Each arm drive of a ceiling-hung robot needs a cover in two halves. This job is the upper half, in red.

Take x from the leg's end face along the drive's axis, y across and z up from that axis. The leg's face is flat, 190 mm wide, and ends at z = 94. It has M4 threads at y = ±86, z = 85.

The drive inside is 112 mm round to x = 14, 102 mm square to x = 49, 100 mm square to x = 219, then 84 mm round to x = 251.

The lower half meets yours at z = −12. Its rim is 167 mm wide and closes in a rounded nose at x = 377. M5 screws come up through it at (63, ±77), (252, ±66) and (370, 0), and need threads in your half that survive repeated opening.

The shell carries itself and helps to hold the lower half. It hangs in a dry hall above people, so nothing may work loose. Quantity: 450 a year.

A closed, rounded cover with a flange and five screw posts suits injection moulding: all of it comes out in one piece and in its final red. ABS is tough enough for a cover that carries little more than itself. The mould is a large fixed cost at 450 a year.

The wall is 3 mm. The shell is widest at the seam and narrows upward, so it draws from the mould in one direction. Only the two flange holes need a moving core.

At the seam it is 168 mm wide with its nose at x = 379. At the sides it overhangs the lower rim by 0.5 mm, which hides small mismatches. At the nose it overhangs by 2 mm, so 1 mm of its 3 mm wall still lies over the lower rim. An overhang of 4 mm would leave a slit of up to 1 mm on both sides of the post. In the first 14 mm above the seam the nose draws back by 2 mm. With only 1 mm its curve would start almost upright and drag in the mould. The top is at z = 80, 30 mm above the motor.

Five posts, 11 mm across, take M5 metal inserts. They are hollow above the inserts, so that thick plastic doesn't leave sink marks.

The flange is 4.4 mm thick at the seam and thins upward with the draft. A 1.5 mm radius eases its root.

All M4 and M5 screws of the shell need a nylon patch on the thread, so that they can't work loose. Liquid thread lock would crack the ABS.

CAD program (CadQuery, mm):

```python
"""Upper pod shell. The leg's end face lies at x = 98 here, so x is 98 more than in the brief; y and z are the same."""

import math
import cadquery as cq

CLEAR = {3: 3.4, 4: 4.5, 5: 5.5, 6: 6.6, 8: 9, 10: 11}
LEG_R = 95
LEG_FACE = 98
SEAM_Z, POD_WALL, POD_STRAIGHT, MOULD_DRAFT = -12, 3, 200, 0.7
MOULD_SLOPE = math.tan(math.radians(MOULD_DRAFT))
UPPER_ROWS = ((-12, 84, 477, 2.3), (2, 83.6, 475, 2.3), (16, 83.1, 469, 2.3), (30, 82.3, 457, 2.4), (45, 80.5, 437, 2.5), (57, 77, 415, 2.5), (67, 71, 391, 2.6), (74, 63, 369, 2.6), (78, 54, 350, 2.6), (80, 42, 330, 2.6))
FLANGE_ROOT = 1.5  # the radius between a flange and the wall
POST_ROOT = 2  # and that between a screw post and the wall
FLANGE_T, FLANGE_TOP, FLANGE_CORNER, POD_SCREW = 4.4, 93, 5, 4
GATE_W, GATE_RELIEF = 7, 0.8  # the gate on a flange's end, and the room for its vestige in the other shell
FLANGE_SCREWS = (86, 85)  # across and high
SEAM_SCREWS = ((161, 77, 90), (161, -77, -90), (350, 66, 80), (350, -66, -80), (468, 0, 0))  # x, y, the way the channel opens
INSERT_D, INSERT_L, BOSS_WALL = 6, 8, 2.5


def blended(rows, per_step):
    """Rows in between the given ones, on a smooth curve through them."""
    ends = [[2 * a - b for a, b in zip(rows[0], rows[1])], *rows, [2 * a - b for a, b in zip(rows[-1], rows[-2])]]
    between = lambda a, b, c, d, t: b + t * (c - a + t * (2 * a - 5 * b + 4 * c - d + t * (3 * b - 3 * c + d - a))) / 2
    return [tuple(between(*column, k / per_step) for column in zip(*ends[i : i + 4])) for i in range(len(rows) - 1) for k in range(per_step)] + [rows[-1]]


def inner_rows(rows, wall):
    """The rows of the face that lies one wall inside."""
    fine = blended(rows, 60)
    inner = []
    for z, _, _, full in rows:
        z -= wall * ((z - SEAM_Z) / (rows[-1][0] - SEAM_Z)) ** 4
        near = [(row, math.sqrt(wall**2 - (row[0] - z) ** 2)) for row in fine if abs(row[0] - z) < wall + 1e-9 and wall**2 >= (row[0] - z) ** 2]
        inner.append((z, min(row[1] - gap for row, gap in near), min(row[2] - gap for row, gap in near), full))
    return inner


def waterline(z, half, nose, full):
    """One level of a pod: straight sides that close in a rounded nose."""
    back, bend = LEG_FACE - 20, min(POD_STRAIGHT, nose - 2.2 * half)
    side = [(back + (bend - back) * k / 3, half) for k in range(3)]
    side += [(bend + (nose - bend) * t, half * (1 - t**full) ** (1 / full)) for t in (0, 0.2, 0.4, 0.58, 0.73, 0.85, 0.935, 0.984)]
    points = [(x, -y, z) for x, y in side] + [(nose, 0, z)] + [(x, y, z) for x, y in side[::-1]]
    points = [cq.Vector(*p) for p in points]
    skin = cq.Edge.makeSpline(points, parameters=list(range(len(points))))
    return cq.Wire.assembleEdges([skin, cq.Edge.makeLine(points[-1], points[0])])


def hull(rows, wall=0):
    """A half pod's outer body, or with a wall the room in it, which runs on past the seam."""
    rows = list(inner_rows(rows, wall) if wall else rows)
    rows[0] = (SEAM_Z - wall / 3, *rows[0][1:])
    return cq.Workplane(obj=cq.Solid.makeLoft([waterline(*row) for row in blended(rows, 2)]))


def post(r, start, end, opening):
    """An upright round-backed prism that reaches out toward +x and widens from start to end."""
    reach = 30
    wide = r + (end - start) * math.tan(math.radians(opening))
    return (
        cq.Workplane("XY", origin=(reach / 2, 0, start))
        .slot2D(reach + 2 * r, 2 * r)
        .workplane(offset=end - start)
        .slot2D(reach + 2 * wide, 2 * wide)
        .loft(ruled=True)
    )


def at_seam_screws(shape):
    return cq.Workplane().newObject([shape.val().moved(cq.Location((x, y, 0), (0, 0, 1), way)) for x, y, way in SEAM_SCREWS])


def flange_back(z):
    return LEG_FACE + FLANGE_T - abs(z - SEAM_Z) * MOULD_SLOPE


def pod_flange():
    """The flange by which a shell is screwed to the leg, before its opening is cut."""
    narrow = LEG_R - (FLANGE_TOP - SEAM_Z) * MOULD_SLOPE
    profile = (
        cq.Workplane("XZ")
        .polyline([(LEG_FACE, SEAM_Z), (flange_back(SEAM_Z), SEAM_Z), (flange_back(FLANGE_TOP), FLANGE_TOP), (LEG_FACE, FLANGE_TOP)])
        .close()
        .extrude(LEG_R + 1, both=True)
    )
    return (
        cq.Workplane("YZ", origin=(LEG_FACE, 0, 0))
        .polyline([(-LEG_R, SEAM_Z), (LEG_R, SEAM_Z), (narrow, FLANGE_TOP), (-narrow, FLANGE_TOP)])
        .close()
        .extrude(FLANGE_T + 1)
        .edges("|X and >Z")
        .fillet(FLANGE_CORNER)
        .intersect(profile)
    )


def gate_relief():
    """The upper shell is gated at +y and relieved at -y, the lower one the other way round."""
    return cq.Workplane("XY", origin=(LEG_FACE, -LEG_R, SEAM_Z)).box(4 * FLANGE_T, 2 * (GATE_W + 2), 2 * GATE_RELIEF)


def flange_pins():
    """The screw holes of a flange, as pins that run on toward -x."""
    across, high = FLANGE_SCREWS
    return cq.Workplane().newObject([
        cq.Solid.makeCone(CLEAR[POD_SCREW] / 2 + 0.3, CLEAR[POD_SCREW] / 2, FLANGE_T + 10, cq.Vector(LEG_FACE - 10, way * across, high), cq.Vector(1, 0, 0))
        for way in (-1, 1)
    ])


def post_roots(room):
    """The edges in which the screw posts meet the wall."""
    skin = max(room.faces().vals(), key=lambda face: face.Area())
    return [edge for wire in skin.innerWires() for edge in wire.Edges() if edge.BoundingBox().zlen > 1]


def pod_outside():
    """A shell as a solid body, with its flange."""
    leg = cq.Workplane("YZ", origin=(LEG_FACE, 0, 0)).rect(4 * LEG_R, 4 * LEG_R).extrude(-50)
    body = hull(UPPER_ROWS).cut(leg).union(pod_flange())
    # The edges in which the wall meets the back of its flange
    return (
        body.faces()
        .filter(lambda face: face.BoundingBox().xmax > LEG_FACE + 2 * FLANGE_T and abs(face.Center().z - SEAM_Z) > 1)
        .edges()
        .filter(lambda edge: edge.BoundingBox().xmax < LEG_FACE + FLANGE_T + 1)
        .fillet(FLANGE_ROOT)
    )


def pod_room():
    """The room in a shell, less its bosses, with the holes of the seam screws."""
    top, seat = UPPER_ROWS[-1][0], SEAM_Z + INSERT_L + 1
    pin = (
        cq.Workplane("XZ")
        .polyline([(0, SEAM_Z), (INSERT_D / 2, SEAM_Z), (INSERT_D / 2, seat), (INSERT_D / 2 - 0.009 * (top - seat), top), (0, top)])
        .close()
        .revolve(360, (0, 0, 0), (0, 1, 0))
    )
    boss = post(INSERT_D / 2 + BOSS_WALL, SEAM_Z, top, MOULD_DRAFT).cut(pin)
    room = hull(UPPER_ROWS, POD_WALL).cut(at_seam_screws(boss))
    return room.newObject(post_roots(room)).fillet(POST_ROOT)


result = pod_outside().cut(pod_room()).cut(flange_pins()).cut(gate_relief())
```
